Laboratory tube racks leave the factory showing their item name and lot number. This part carries that print.

- It goes on the rack's front wall, which is smooth, untreated polypropylene.
- Measured up from the rack's underside, the wall is flat from 0.6 to 26.9 mm. Its straight length is 203 mm.
- A faint moulding line crosses the wall 11 mm up, and the wall leans back 0.5 degree above and below it.
- It must hold through packing, handling and wiping with water or 70% ethanol.
- The user peels it off by hand before the rack is first autoclaved, so it never sees steam.
- The press operator applies it by hand, within a few seconds.
- Quantity: 100,000 a year.

Paper would soften when wiped and tear when peeled, so I use white polypropylene film, 0.1 mm thick. It bends easily over the 1 degree change of slope at the moulding line. Ordinary adhesives hold poorly on untreated polypropylene, so the film carries an acrylic made for such plastics.

The blank is 65 x 22 mm. Centred on the 26.3 mm flat, it leaves about 2 mm above and below, enough for placing by hand without running onto the rounded edges. The corners have a 1.5 mm radius, because square ones catch and lift when the wall is wiped.

The labels are cut on a steel-rule die from the roll. The die is cheap, gives the round corners in the same stroke, and leaves the labels on their backing for the operator to peel and press on.

The model, in CadQuery:

```python
"""Label."""

import cadquery as cq

LABEL_L = 65
LABEL_H = 22
LABEL_R = 1.5
LABEL_T = 0.1

result = (
    cq.Workplane("XY")
    .rect(LABEL_L, LABEL_H)
    .extrude(LABEL_T)
    .edges("|Z")
    .fillet(LABEL_R)
)
```
